The little finger steadies a pair of hair scissors by lying on a short arm at the end of the finger ring. Design that arm. All heights are from its seat on the ring, positive outward.

- The seat is a milled flat, 4.8 mm long, on steel 5 mm thick.
- The ring has a hole tapped M3.5 × 0.35, square to the seat. Its mouth is countersunk to 3.7 mm, and 5 mm of depth is free.
- The finger needs at least 12 mm to lie on and must not slip off the end.
- The arm may stand out 20 mm at most.
- The finger can press sideways at the far end with 30 N.
- Skin, water and disinfectant touch it all day, and it is in plain view.
- Production is 6,000 a year.

Everything here is round about one axis, so I turn it from brass bar, then polish it and plate it with gold over white bronze. Nickel is the usual layer under gold, but a finger lies here all day, and where the gold wears through, nickel can bring on a skin allergy.

It stands out 16.8 mm. The waist narrows to 3.4 mm across, 6.3 mm from the seat, and flares to about 6.6 mm near the end, which keeps the finger from slipping off. The waist runs smoothly, and the rim at the end is rounded.

The stud is 4.5 mm long. Its weakest place is the undercut between thread and collar, 3 mm across: 30 N × 16.5 mm / 2.65 mm³ = 187 MPa. A sharp corner there would add a strong notch effect, so it has a 0.4 mm radius and the thread runs down to it on a 30° slope. With the remaining notch effect I estimate 270 MPa against a yield of about 310 MPa, a thin margin to be tested.

The 4.2 mm collar bears on only 0.2 mm of steel round the countersink, so I count on no help from it.

The model, in CadQuery:

```python
"""Finger rest."""

from math import asin, cos, radians, sin, tan
import cadquery as cq

LEAD_IN = 0.25  # bevel at the tip of the stud
REST_L, REST_COLLAR_D, REST_COLLAR_L = 16.8, 4.2, 1.2
REST_GROOVE_D, REST_GROOVE_Z = 3.8, 1.6  # sets the collar off from the waist
REST_WAIST = [(2.1, 1.9), (1.7, 6.3), (3.4, 15.5)]  # (radius, z)
REST_EDGE = 0.6
STUD_D = 3.5
STUD_L = 4.5
STUD_RELIEF_D, STUD_RELIEF_W, STUD_RELIEF_R = 3, 1, 0.4  # a rounded undercut
STUD_RAMP_L = (STUD_D - STUD_RELIEF_D) / 2 / tan(radians(30))  # from the thread down into the undercut


def rest_profile():
    stud, relief, collar = STUD_D / 2, STUD_RELIEF_D / 2, REST_COLLAR_D / 2
    # the domed end is a sphere centred on the axis
    rim_r, rim_z = REST_WAIST[-1]
    dome_h = REST_L - rim_z
    dome_r = (rim_r**2 + dome_h**2) / (2 * dome_h)
    half = asin(rim_r / dome_r) / 2
    outline = (
        cq.Workplane("XY")
        .polyline([
            (0, -STUD_L), (stud - LEAD_IN, -STUD_L), (stud, LEAD_IN - STUD_L), (stud, -STUD_RELIEF_W - STUD_RAMP_L),
            (relief, -STUD_RELIEF_W), (relief, 0), (collar, 0), (collar, REST_COLLAR_L), (REST_GROOVE_D / 2, REST_GROOVE_Z), REST_WAIST[0]])
        .threePointArc(REST_WAIST[1], REST_WAIST[2])
        .threePointArc((dome_r * sin(half), REST_L - dome_r * (1 - cos(half))), (0, REST_L))
        .close()
    )
    return (
        cq.Sketch()
        .face(outline.val())
        .vertices(">X")
        .fillet(REST_EDGE)
        .reset()
        .vertices(cq.selectors.NearestToPointSelector((relief, 0, 0)))
        .fillet(STUD_RELIEF_R)
        .reset()
    )


rest = cq.Workplane("XZ").placeSketch(rest_profile()).revolve(360, (0, 0, 0), (0, 1, 0))

result = rest
```
